- Bottom plate of a small racing quadcopter's body. Datum: body centre, x to the tail, mm.
- Four arms: axes run inward from (±99, ±99) at 65° to x. Each has two 1.5 webs, 6.75 either side of its axis, with tabs 4.5 and 3 long, 77 and 84 in. An optional M3 post passes 77.5 in.
- Two 1.5 body webs at y ±19.7: tabs 11 long at x 0, 8.5 long at x ±21.25.
- Optional M3 posts at x −37.5 and 32, y ±18.5.
- A removable camera cage slides on from the front: two 1.5 sides, 40 apart inside, rear edges ending at x −92. Its cross plate's rear face is at x −108.25. Centre it from 2 aside and hold it against 50 N sideways.
- Flight controller: M3 on a 30.5 square, centred.
- Straps pass at x 0 and ±33, y ±10; wires at x −48.5, y ±24.5.
- A landing puts 55 N up on each web, 50 outboard of its tabs.
- Damp grass; every gram counts.
- 2,000 a year.

The plate must stay light and keep its slots true in the damp, so it is 1.5 mm FR4, drilled and routed. Plywood would swell.

The outline follows the joints. It is 79 mm wide at x ±59.5, where the arms enter, and narrows to 46.6 mm at the waist, just outside the body webs. Web slots are 1.65 mm wide, which leaves a bond line.

The nose does the cage's sideways work. Each cage side enters a notch 1.8 mm wide and 4.2 mm deep. A lug 7 mm long lies between the sides, with a 5.5 mm horn at each corner. The horns taper 2 by 2 mm, so they catch a cage that is 2 mm aside, and they end 0.75 mm short of the cross plate. Horn inside and notch outside leave each side 0.15 mm free per face.

Four crosswise slots have slanted outer ends that close in 3.2 mm rounds on the 30.5 mm square, so they seat the controller's screws and save mass. Six slots of 18 by 4.5 mm take straps, and two 6 mm holes take wires. The other windows lighten the plate.

CAD program (FreeCAD, mm):

```python
"""Lower deck."""

import math
import FreeCAD as App
import Part
from FreeCAD import Vector

T = 1.5  # stock laminate, the core of a 1.6 board; each batch is measured and entered here, and all slots follow
PLAY = 0.15  # slot over sheet: the bond line
END_PLAY = 0.3  # notch over cage side, and the cage's gap over the lug
LEAD_IN = 0.4  # at the outer corner of each cage notch's mouth
SLOT_ENDS = 1.3  # what the round ends add to a slot, over its tab's length
FINE_R, WINDOW_R = 0.6, 1.2  # corners of small and of large openings
M3_HOLE = 3.2
DIAGONAL = 280
MOTOR_XY = DIAGONAL / 2 * math.cos(math.radians(45))
ARM_ANGLE = 65  # from the long axis
DECK_END_X, DECK_END_Y = 95, 23
SHOULDER_X, SHOULDER_Y = 59.5, 39.5
WAIST_Y = 23.3
POST_XS, POST_Y = (-37.5, 32), 18.5
WIRE_HOLE_AT = (-48.5, 24.5)
SMALL_HEX_AF = 9
LOWER_WIRE_HOLE = 6
STRAP_SLOT, STRAP_PITCH, STRAP_Y = (18, 4.5), 33, 10
KEEL_SLOTS, KEEL_SLOT_W = ((-25, 10), (0, 25), (25, 10)), 5  # x and length
CROSS_SLOT_W, CROSS_SLOT_TIP_Y = 5.2, 2
CONTROLLER_HOLES = 30.5  # M3 square of a 36 mm flight controller, on which the cross slots' outer ends are centred
HIP_HEX_AT = (48, 19)
REAR_HEX_X, REAR_HEX_AF = 53, 16
CHIN_WINDOW = [(-90, -4.5), (-73, -4.5), (-68, 0), (-73, 4.5), (-90, 4.5)]
CHEEK_WINDOW = [(-90, 8.5), (-72, 8.5), (-78.5, 22.5), (-90, 17)]
THROAT_WINDOW = [(-62, 2), (-47, 2), (-47.5, 7), (-54.5, 19.5), (-67.5, 13.5)]
TAIL_WINDOW = [(67, 2.5), (89.5, 2.5), (89.5, 19.5), (77.5, 25.5)]
GUIDE_LUG, GUIDE_TAPER = 7, 2  # centres the cage between its sides, from 2 aside
HORN_L, HORN_W = 5.5, 6  # at each corner of the lug: backs a cage side almost up to the camera plate
BODY_WEB_Y, BODY_WEB_L = 19.7, 51
BODY_END_TAB, BODY_MID_TAB = 8.5, 11
BODY_TABS = [(0, BODY_MID_TAB), *[(side * (BODY_WEB_L - BODY_END_TAB) / 2, BODY_END_TAB) for side in (-1, 1)]]
ARM_ROOT_X, ARM_GAP = -85.5, 12
ARM_WEB_Y = (ARM_GAP + T) / 2
ARM_POST_X = -77.5
ARM_TAB, ROOT_TAB = 4.5, 3
DECK_TAB_X = -77
ROOT_TABS = [(DECK_TAB_X, ARM_TAB), (ARM_ROOT_X + ROOT_TAB / 2, ROOT_TAB)]
CAGE_GAP = 40
TONGUE_X = -92
ARMS = [App.Placement(Vector(i * MOTOR_XY, j * MOTOR_XY, 0),
                      App.Rotation(Vector(0, 0, 1), j * (90 - i * (90 - ARM_ANGLE))))
        for i in (-1, 1) for j in (-1, 1)]


def lines(*points):
    """Straight edges from point to point."""
    return Part.makePolygon([Vector(x, y, 0) for x, y in points]).Edges


def arc(*points):
    """An arc through three points."""
    return Part.Arc(*[Vector(x, y, 0) for x, y in points]).toShape()


def sheet(edges):
    """A closed outline, as thick as the deck."""
    return Part.Face(Part.Wire(edges)).extrude(Vector(0, 0, T))


def rounded(corners, radius=WINDOW_R):
    """A window with straight sides and the cutter's corners."""
    window = sheet(lines(*corners, corners[0]))
    return window.makeFillet(radius, [e for e in window.Edges if e.BoundBox.ZLength > T / 2])


def rectangle(x, y, length, width):
    """A rectangular window, centred on x and y."""
    return rounded([(x - length / 2, y - width / 2), (x + length / 2, y - width / 2),
                    (x + length / 2, y + width / 2), (x - length / 2, y + width / 2)])


def hexagon(across_flats, turn=0):
    """A six-sided opening; unturned, two corners lie on x."""
    r = across_flats / 2 / math.cos(math.radians(30))
    angles = [math.radians(turn + 60 * i) for i in range(6)]
    return rounded([(r * math.cos(a), r * math.sin(a)) for a in angles],
                   FINE_R if across_flats < SMALL_HEX_AF else WINDOW_R)


def pair(shape, x=0, y=0):
    """An opening of the right half, moved to x and y, and its twin on the left."""
    twin = shape.mirror(Vector(0, 0, 0), Vector(0, 1, 0))
    return [shape.translated(Vector(x, y, 0)), twin.translated(Vector(x, -y, 0))]


def slot(tab_length):
    """The round-ended slot for a tab."""
    r = (T + PLAY) / 2
    x = (tab_length + SLOT_ENDS) / 2 - r
    return sheet([*lines((-x, -r), (x, -r)), arc((x, -r), (x + r, 0), (x, r)),
                  *lines((x, r), (-x, r)), arc((-x, r), (-x - r, 0), (-x, -r))])


def deck(nose):
    """The waisted outline, the slots for all webs, and the post holes."""
    half = sheet([*nose,
                  *lines((-DECK_END_X, DECK_END_Y), (-SHOULDER_X, SHOULDER_Y)),
                  arc((-SHOULDER_X, SHOULDER_Y), (0, WAIST_Y), (SHOULDER_X, SHOULDER_Y)),
                  *lines((SHOULDER_X, SHOULDER_Y), (DECK_END_X, DECK_END_Y), (DECK_END_X, 0), (0, 0))])
    right, left = pair(half)
    plate = right.fuse(left).removeSplitter()
    cuts = []
    for arm in ARMS:
        openings = [Part.makeCylinder(M3_HOLE / 2, T, Vector(ARM_POST_X, 0, 0))]
        for x, length in ROOT_TABS:
            openings += pair(slot(length), x, ARM_WEB_Y)
        cuts += [opening.transformed(arm.toMatrix()) for opening in openings]
    for x, length in BODY_TABS:
        cuts += pair(slot(length), x, BODY_WEB_Y)
    for x in POST_XS:
        cuts += pair(Part.makeCylinder(M3_HOLE / 2, T), x, POST_Y)
    return plate.cut(cuts)


# A cross slot's flanks meet at 45 degrees, and the round between them is the seat of a controller screw.
seat_r, point = M3_HOLE / 2, CROSS_SLOT_W / 2
flank, peak = CONTROLLER_HOLES / 2 - seat_r, CONTROLLER_HOLES / 2 + seat_r / math.tan(math.radians(45 / 2))
cross_slot = [(flank, peak), (flank, CROSS_SLOT_TIP_Y + point), (flank + point, CROSS_SLOT_TIP_Y),
              (flank + CROSS_SLOT_W, CROSS_SLOT_TIP_Y + point), (flank + CROSS_SLOT_W, peak - CROSS_SLOT_W)]
lug_x, lug_y, cheek_y = -DECK_END_X - GUIDE_LUG, (CAGE_GAP - END_PLAY) / 2, (CAGE_GAP + END_PLAY) / 2 + T
horn_x, horn_y = lug_x - HORN_L, lug_y - HORN_W
round_x, round_y = lug_x - WINDOW_R, horn_y - WINDOW_R
round_mid = WINDOW_R * math.cos(math.radians(45))
# Each cage side stands in a notch: its outer cheek and the horn hold the side against a sideways knock
notch_x, notch_r = TONGUE_X + END_PLAY, (T + END_PLAY) / 2
nose = [*lines((0, 0), (lug_x, 0), (lug_x, round_y)),
        arc((lug_x, round_y), (round_x + round_mid, round_y + round_mid), (round_x, horn_y)),
        *lines((round_x, horn_y), (horn_x, horn_y), (horn_x, lug_y - GUIDE_TAPER),
               (horn_x + GUIDE_TAPER, lug_y), (notch_x, lug_y)),
        arc((notch_x, lug_y), (notch_x + notch_r, lug_y + notch_r), (notch_x, cheek_y)),
        *lines((notch_x, cheek_y), (-DECK_END_X + LEAD_IN, cheek_y),
               (-DECK_END_X, cheek_y + LEAD_IN), (-DECK_END_X, DECK_END_Y))]

windows = [rounded(CHIN_WINDOW)]
for corners in (CHEEK_WINDOW, THROAT_WINDOW, TAIL_WINDOW):
    windows += pair(rounded(corners))
for x in (-STRAP_PITCH, 0, STRAP_PITCH):
    windows += pair(rectangle(x, STRAP_Y, *STRAP_SLOT))
for x, slot_length in KEEL_SLOTS:
    windows.append(rectangle(x, 0, slot_length, KEEL_SLOT_W))
for opening in pair(rounded(cross_slot, seat_r)):
    windows += [opening, opening.rotated(Vector(0, 0, 0), Vector(0, 0, 1), 180)]
windows += pair(Part.makeCylinder(LOWER_WIRE_HOLE / 2, T), *WIRE_HOLE_AT)
windows += pair(hexagon(SMALL_HEX_AF, 90), *HIP_HEX_AT)
windows.append(hexagon(REAR_HEX_AF).translated(Vector(REAR_HEX_X, 0, 0)))

result = deck(nose).cut(windows).removeSplitter()
Part.show(result)
```
